This plate joins the four motors of a small racing quadcopter and carries everything else; 20 a year are needed, for use on damp grass. From the centre of the motor square (x leftward, y tailward, mm), shafts stand at (±85, ±85); each 28 mm motor has M3 threads on crossed 16 and 19 mm pitches, the 19 mm pair along x at front right and rear left, along y at the others, and pulls up with 6 N. M3 studs or screws pass at (±15, -100), (±12.5, -50), (±20, -20), (±20, 32), (±15, 74.5), (±5, 94), for the camera at (0, -74), and for circuit boards on a 30.5 mm square. Three 1.8 mm leads go down beside each motor, two 5 mm battery leads at x = 22, y = -5.6 and 1.6, and signal wires near y = ±25. Two aerials are tied at the tail. The lens ends at y = -97. A broken plate must be cheap to replace.

Cheap replacement and twenty a year point to laser-cut plywood, painted against damp, with arms and body in one piece. The front arm's root is 26.3 mm wide and 62.6 mm from the shaft, so 6 N gives 3.4 MPa in 5 mm wood. A thinner sheet would hold, but stiffness falls with the cube of thickness.

Pads of 34 mm leave 3 mm round each motor. The motor holes are drilled to 3.2 mm, because they locate the motor and must leave wood under the screw heads. The other M3 holes are 3.6 mm, the narrowest my laser cuts at this thickness. A 4.5 mm hole at the edge of each pad passes three leads, which bundle to 3.9 mm. The battery leads get a 9 x 14 mm slot, with a tie slot 12 mm to either side of its centre for strain relief. Two 20 x 8 mm slots pass the signal wires, and square holes near the tail edge take the aerial ties. The nose runs to y = -105, 8 mm ahead of the lens.

The model, in FreeCAD:

```python
"""Main plate."""

import math

import FreeCAD as App
import Part
from FreeCAD import Vector

MAIN_T = 5
M3_BORE = 3.2  # for M3, drilled


def both(*points):
    """Each place on the left and on the right."""
    return [(side * x, y) for x, y in points for side in (1, -1)]


def square(pitch):
    return both((pitch / 2, -pitch / 2), (pitch / 2, pitch / 2))


ROOF_POSTS = both((15, -100), (12.5, -50))
DECK_FRONT = both((20, -20))
DECK_REAR = both((20, 32))
TAIL_FRONT = both((15, 74.5))
TAIL_REAR = both((5, 94))
STACK = square(30.5)  # the standard 30.5 mm flight-controller pattern, M3
MOTOR_XY = 85
PAD_R = 17
PAD_IN = MOTOR_XY - PAD_R
NOSE_W, NOSE_Y = 20, -105
CHEEK = [(NOSE_W, -80), (25, -65)]
WAIST = [(25, -35), (34.5, -25), (34.5, 35), (25, 45)]
TAIL_ROOT = (20, 74.5)
TAIL_W = 15
TAIL_Y = 106
FRONT_ARM = [(CHEEK[-1], (PAD_IN, -MOTOR_XY)), (WAIST[0], (MOTOR_XY, -PAD_IN))]  # its two edges, from root to pad
REAR_ARM = [(WAIST[-1], (MOTOR_XY, PAD_IN)), (TAIL_ROOT, (PAD_IN, MOTOR_XY))]
MAIN_HALF = [(NOSE_W, NOSE_Y), CHEEK[0], *FRONT_ARM[0], *FRONT_ARM[1][::-1], *WAIST[1:3], *REAR_ARM[0], *REAR_ARM[1][::-1], (TAIL_W, TAIL_Y)]
MAIN_HOLE = 3.6  # for M3: the narrowest that the laser cuts in this thickness
PAD_HOLE = 5
PHASE_XY, PHASE_HOLE = 72.5, 4.5
LOOM_SLOT_Y, LOOM_SLOT = 25.5, (20, 8)
BATTERY_X, BATTERY_Y = 22, -2  # midway between the two battery leads
BATTERY_SLOT_X, BATTERY_SLOT = BATTERY_X + 1, (9, 14)  # round both leads, with room for their bend
LEAD_TIE_X = BATTERY_X + 4
LEAD_TIE_PITCH = 24
LEAD_TIE_SLOTS = [(LEAD_TIE_X, BATTERY_Y + side * LEAD_TIE_PITCH / 2) for side in (1, -1)]
CAMERA_Y = -74
NOSE_TIE_HOLES = both((16.5, CAMERA_Y))
AERIAL_X, AERIAL_SLOT_Y = 10.5, 101.5
MOTOR_HOLES = [(9.5, 0), (0, 8), (-9.5, 0), (0, -8)]
ROTORS = [
    ("front left", (MOTOR_XY, -MOTOR_XY), 270),
    ("front right", (-MOTOR_XY, -MOTOR_XY), 0),
    ("rear right", (-MOTOR_XY, MOTOR_XY), 90),
    ("rear left", (MOTOR_XY, MOTOR_XY), 180),
]


def mirrored(points):
    return [(-x, y) for x, y in reversed(points)]


def whole(half):
    """A symmetric outline from its left half."""
    return half + [p for p in mirrored(half) if p[0]]


def pad_place(rotor):
    return App.Placement(Vector(*rotor[1], 0), App.Rotation(Vector(0, 0, 1), rotor[2]))


def on_pad(point):
    """Whether an arm's edge meets the round motor pad here."""
    return sorted(abs(c) for c in point) == [PAD_IN, MOTOR_XY]


def outline_edge(a, b):
    """A straight edge, or the arc round the outside of a motor pad."""
    start, end = Vector(*a, 0), Vector(*b, 0)
    if on_pad(a) and on_pad(b):
        reach = MOTOR_XY + PAD_R / math.sqrt(2)
        tip = Vector(math.copysign(reach, a[0]), math.copysign(reach, a[1]), 0)
        return Part.Arc(start, tip, end).toShape()
    return Part.LineSegment(start, end).toShape()


def prism(edges):
    return Part.Face(Part.Wire(edges)).extrude(Vector(0, 0, MAIN_T))


def holes(diameter, points):
    return [Part.makeCylinder(diameter / 2, MAIN_T, Vector(x, y, 0)) for x, y in points]


def block(x, y, length, width):
    return Part.makeBox(length, width, MAIN_T, Vector(x - length / 2, y - width / 2, 0))


def slot(x, y, length, width):
    """A slot along x with round ends."""
    r = width / 2
    straight = length / 2 - r
    a, b = Vector(x - straight, y - r, 0), Vector(x + straight, y - r, 0)
    c, d = Vector(x + straight, y + r, 0), Vector(x - straight, y + r, 0)
    return prism([
        Part.LineSegment(a, b).toShape(),
        Part.Arc(b, Vector(x + length / 2, y, 0), c).toShape(),
        Part.LineSegment(c, d).toShape(),
        Part.Arc(d, Vector(x - length / 2, y, 0), a).toShape(),
    ])


outline = whole(MAIN_HALF)
plate = prism([outline_edge(a, b) for a, b in zip(outline, outline[1:] + outline[:1])])

cuts = holes(PAD_HOLE, square(2 * MOTOR_XY))
for rotor in ROTORS:  # drilled close: they locate the motor and leave wood under the heads
    places = [pad_place(rotor).multVec(Vector(x, y, 0)) for x, y in MOTOR_HOLES]
    cuts += holes(M3_BORE, [(p.x, p.y) for p in places])
cuts += holes(PHASE_HOLE, square(2 * PHASE_XY))
cuts += holes(MAIN_HOLE, [*ROOF_POSTS, *DECK_FRONT, *DECK_REAR, *TAIL_FRONT, *TAIL_REAR, *STACK, *NOSE_TIE_HOLES, (0, CAMERA_Y)])
cuts += [slot(0, y, *LOOM_SLOT) for y in (LOOM_SLOT_Y, -LOOM_SLOT_Y)]

battery_slot = block(BATTERY_SLOT_X, BATTERY_Y, *BATTERY_SLOT)
corners = [e for e in battery_slot.Edges if e.BoundBox.ZLength > MAIN_T / 2]
cuts.append(battery_slot.makeFillet(2, corners))

cuts += [block(x, y, MAIN_HOLE, MAIN_HOLE) for x, y in [*both((AERIAL_X, AERIAL_SLOT_Y)), *LEAD_TIE_SLOTS]]

result = plate.cut(cuts)
Part.show(result)
```
